- This part joins a landing leg to the underside of a drone's frame corner.
- Leg: aluminium tube, 25 mm outside and 1.5 mm wall. It leans 23.6° from the normal of the corner's face.
- Datum: the point where the leg's axis meets that face. y lies in the face and points away from the side to which the leg leans; x is square to it.
- Leg's cross hole: 5.5 mm, right through the tube, 43 mm from its end. Seen from below along the leg, it is turned 28° anticlockwise from x.
- Corner: solid metal, deep enough for M6 threads, at (±26, 0) and (±16, 32).
- Load: a full aircraft landing on two of its four ground points gives 530 N at the foot and 45 N m at the face.
- A key must reach the fixings past the leaning leg, and the leg must be replaceable.
- Mud, crop chemicals and daily hosing.
- 400 a year of this hand.

A leaning socket on a flat flange would waste much of a milled block. At 400 a year I cast it in A356 by gravity die, then face the flange and bore the socket.

The tube enters 66 mm. Over two thirds of that length, 45 N m becomes about 1.0 kN on the bore, which is machined to 25.1 mm. The cored hole above is narrower and leaves a ledge on which the tube's end stops. An M5 cross bolt, 55 mm down the axis, keeps the tube in; two cast flats seat its head and nut.

The flange is 8 mm thick and reaches out to the four M6 positions, which lie beside or behind the leaning leg. A rib on each side stands in the plane of the lean, and a 2 mm radius eases the socket's root. Outside faces have draft so that the casting leaves the die. Paint protects it from the chemicals.

The part in build123d (millimetres):

```python
"""Front leg socket left. A ribbed casting; its flange is faced, and its socket bored to the tube."""

import math
from collections import namedtuple
from build123d import *

ADD, CUT, KEEP = Mode.ADD, Mode.SUBTRACT, Mode.INTERSECT
X = Vector(1, 0, 0)
Z = Vector(0, 0, 1)
PLAN = Plane.XY
SIDE = Plane.YZ
SIDES = (1, -1)  # left, right
PITCH = {3: 0.5, 4: 0.7, 5: 0.8, 6: 1, 8: 1.25, 10: 1.5, 12: 1.75}
LEAST_DRAFT = 0.55
CLEAR = {3: 3.4, 4: 4.5, 5: 5.5, 6: 6.6, 8: 9}
FRAME_TILT, FRAME_HEIGHT = 10, 525
CORNER_UNDER = -48
SKID_D = 25
SKID_LEAN = 11
SKID_RAKE = 8
SKID_X = 249.5
SKID = [(-328, 112), (-300, 17), (-200, 17), (-98, 99), (190, 96), (298, 17), (405, 17), (418, 190)]
LEG_ANGLE = {"front": 19, "rear": 17.5}
LEG_SOCKET_L, LEG_SOCKET_D, LEG_SOCKET_T, LEG_EAR_R, LEG_ROOT_R, LEG_END, LEG_BOLT, LEG_BOLT_SEAT = 78, 35, 8, 9, 2, 12, 55, 15.2
LEG_SCREWS = {"front": [(26, 0), (16, 32), (-16, 32), (-26, 0)], "rear": [(28, -10), (21, 16), (-14, 25.5), (-27, -12)]}
LEG_STOCK = 1
LEG_BORE = SKID_D + 0.1
Bore = namedtuple("Bore", "at way d depth kind through", defaults=("drill", False))  # kind: drill, flat, ream or tap


def sin(degrees):
    return math.sin(math.radians(degrees))


def cos(degrees):
    return math.cos(math.radians(degrees))


def point(frame, at):
    return (frame * Pos(Vector(at))).position


def heading(frame, way):
    return point(frame, way) - frame.position


def handed(at, side):
    at = Vector(at)
    return Vector(side * at.X, at.Y, at.Z)


def moved(frame, bores):
    return [b._replace(at=point(frame, b.at), way=heading(frame, b.way)) for b in bores]


def oblong(u0, u1, v0, v1, radius=0):
    return [(u0, v0, radius), (u1, v0, radius), (u1, v1, radius), (u0, v1, radius)]


def face_of(plane, arcs):
    """A sketch of arcs (start, middle, end) joined by lines; a sharp corner is one point."""
    with BuildSketch(plane) as sketch:
        with BuildLine():
            for arc, following in zip(arcs, arcs[1:] + arcs[:1]):
                if len(arc) == 3:
                    ThreePointArc(*arc)
                if (following[0] - arc[-1]).length > 1e-6:
                    Line(arc[-1], following[0])
        make_face()
    return sketch.sketch


def rounded(before, corner, after, radius):
    """Start, middle and end of the arc that rounds a corner."""
    back, on = (before - corner).normalized(), (after - corner).normalized()
    half = back.get_angle(on) / 2
    if not radius or half > 89.9:
        return (corner,)
    reach = radius * cos(half) / sin(half)
    return corner + back * reach, corner + (back + on).normalized() * (radius / sin(half) - radius), corner + on * reach


def outline(plane, corners):
    """A sketch through corners (u, v) or (u, v, radius)."""
    if sum(a[0] * b[1] - a[1] * b[0] for a, b in zip(corners, [*corners[1:], corners[0]])) < 0:
        corners = corners[::-1]
    at = [Vector(c[0], c[1]) for c in corners]
    return face_of(plane, [rounded(at[i - 1], at[i], at[(i + 1) % len(at)], c[2] if len(c) > 2 else 0) for i, c in enumerate(corners)])


def wrapped(plane, circles):
    """A sketch drawn anticlockwise round circles (u, v, radius); a negative radius is a hollow."""
    def normal(a, b):
        return math.atan2(b[1] - a[1], b[0] - a[0]) - math.acos((a[2] - b[2]) / math.hypot(b[0] - a[0], b[1] - a[1]))
    arcs = []
    for i, (u, v, radius) in enumerate(circles):
        start, end = normal(circles[i - 1], circles[i]), normal(circles[i], circles[(i + 1) % len(circles)])
        sweep = (end - start) % math.tau if radius > 0 else -((start - end) % math.tau)
        arcs.append(tuple(Vector(u + radius * math.cos(start + k * sweep), v + radius * math.sin(start + k * sweep))
                          for k in ((0, 0.5, 1) if radius else (0,))))
    return face_of(plane, arcs)


def pad(plane, corners, start, end, mode=ADD, draft=0, sketch=outline):
    """Extrudes a sketch from start to end over the plane; draft narrows it toward end."""
    way = plane.z_dir * math.copysign(1, end - start)
    prism = extrude(sketch(plane.offset(start), corners), abs(end - start), dir=way, mode=Mode.PRIVATE).solid()
    if draft:
        prism = prism.draft([f for f in prism.faces() if abs(f.normal_at().dot(way)) < 0.5], Plane(plane.offset(start).origin, z_dir=way), draft)
    add(prism, mode=mode)


def block(x0, x1, y0, y1, z0, z1, radius=0, mode=ADD, draft=0):
    pad(PLAN, oblong(x0, x1, y0, y1, radius), z0, z1, mode, draft)


def boss(at, way, d, length, mode=ADD, draft=0):
    with Locations(Plane(Vector(at), z_dir=way)):
        foot = (Align.CENTER, Align.CENTER, Align.MIN)
        if draft:
            Cone(d / 2, d / 2 - length * sin(draft) / cos(draft), length, align=foot, mode=mode)
        else:
            Cylinder(d / 2, length, align=foot, mode=mode)


def drill(bores):
    """Threads are plain at their major diameter; a blind one is drilled three pitches deeper."""
    for b in bores:
        lead = 0.5 if b.kind != "flat" else 0
        boss(Vector(b.at) - Vector(b.way) * lead, b.way, b.d, b.depth + lead + 0.5 * b.through, CUT)
        if b.kind == "tap" and not b.through:
            boss(b.at, b.way, round(b.d - PITCH[b.d], 1), b.depth + 3 * PITCH[b.d], CUT)


def bolt_flats(at, way, seat, toward):
    """Two flats for a cross bolt's head and nut; they run out toward the socket's mouth, with the least draft."""
    for k in SIDES:
        plane = Plane(Vector(at), Vector(way) * k, (Vector(way) * k).cross(toward))
        pad(plane, [(seat + 6 * sin(LEAST_DRAFT), -6), (seat + 8, -7), (seat + 8, 30), (seat - 30 * sin(LEAST_DRAFT), 30)], -12, 12, CUT)


FRAME = Rot(FRAME_TILT, 0, 0) * Pos(0, 0, FRAME_HEIGHT)
OUTWARD = {"front": -1, "rear": 1}
SKID_UP = Vector(-sin(SKID_LEAN), -cos(SKID_LEAN) * sin(SKID_RAKE), cos(SKID_LEAN) * cos(SKID_RAKE))
SKID_ALONG = Vector(0, cos(SKID_RAKE), sin(SKID_RAKE))
SKID_PLANE = Plane((SKID_X, 0, 0), SKID_ALONG, SKID_ALONG.cross(SKID_UP))


def on_skid(y, z):
    normal = SKID_PLANE.z_dir
    return Vector(SKID_X - (normal.Y * y + normal.Z * z) / normal.X, y, z)


def leg_line(end):
    """The left leg's knee, its way up, and where it meets the corner's underside."""
    knee = on_skid(*SKID[0 if end == "front" else -1])
    up = SKID_UP * cos(LEG_ANGLE[end]) - SKID_ALONG * (OUTWARD[end] * sin(LEG_ANGLE[end]))
    normal = heading(FRAME, Z)
    return knee, up, knee + up * ((point(FRAME, (0, 0, CORNER_UNDER)) - knee).dot(normal) / up.dot(normal))


def leg_socket_frame(end, side):
    """z runs down the leg and x along the socket's ears."""
    _, up, top = leg_line(end)
    down = handed(-up, side)
    return Plane(handed(top, side), down.cross(heading(FRAME, Z)), down).location


def leg_socket_flange(end):
    """The flange's face, in the socket's axes; its z points down."""
    return Plane((0, 0, 0), X, heading(leg_socket_frame(end, 1).inverse() * FRAME, -Z))


LEG_SEAT = Bore(Z * LEG_SOCKET_L, -Z, LEG_BORE, LEG_SOCKET_L - LEG_END, "flat")


def leg_bolt_way(end, side):
    return heading(leg_socket_frame(end, side).inverse(), handed(SKID_PLANE.z_dir, side))


def leg_socket_bores(end, side):
    """The cross bolt's hole, then the flange's."""
    way = leg_bolt_way(end, side)
    ears = moved(leg_socket_flange(end).location, [Bore((side * x, y, 0), Z, CLEAR[6], LEG_SOCKET_T, through=True) for x, y in LEG_SCREWS[end]])
    return [Bore(Z * LEG_BOLT + way * LEG_BOLT_SEAT, -way, CLEAR[5], 2 * LEG_BOLT_SEAT, through=True), *ears]


end = "front"
side = 1
machined = True

flange, way = leg_socket_flange(end), leg_bolt_way(end, side)
top = flange.offset(LEG_SOCKET_T)
ears = [(*tuple(flange.from_local_coords((x, y, LEG_SOCKET_T / 2)))[:2], LEG_EAR_R + 1) for x, y in LEG_SCREWS[end]]
with BuildPart() as socket:
    pad(PLAN, [*ears, (0, -2, 20)], -25, 30, draft=1, sketch=wrapped)
    split(bisect_by=top, keep=Keep.BOTTOM)
    boss((0, 0, -20), Z, LEG_SOCKET_D, LEG_SOCKET_L + 20, draft=1)
    fillet([edge for edge in socket.edges() if all(abs(top.to_local_coords(edge @ t).Z) < 1e-3 and math.hypot((edge @ t).X, (edge @ t).Y) < LEG_SOCKET_D / 2
                                                   for t in (0.2, 0.7))], LEG_ROOT_R)
    with BuildPart():
        block(-3.4, 3.4, -30, 40, -20, LEG_SOCKET_L, draft=1.2)
        pad(SIDE, [(31, -20), (30, 0), (12, LEG_SOCKET_L - 12), (-12, LEG_SOCKET_L - 12), (-20.5, 16), (-21, -20)], -4, 4, KEEP)
    split(bisect_by=flange.offset(0 if machined else -LEG_STOCK), keep=Keep.TOP)
    if side < 0:
        mirror(about=SIDE, mode=Mode.REPLACE)
    bolt_flats(Z * LEG_BOLT, way, LEG_BOLT_SEAT, Z)
    boss(Z * LEG_SOCKET_L, -Z, LEG_BORE - 2.4, LEG_SOCKET_L + 20, CUT, 1.5)
    drill([LEG_SEAT, *leg_socket_bores(end, side)] * machined)

result = socket.part
```
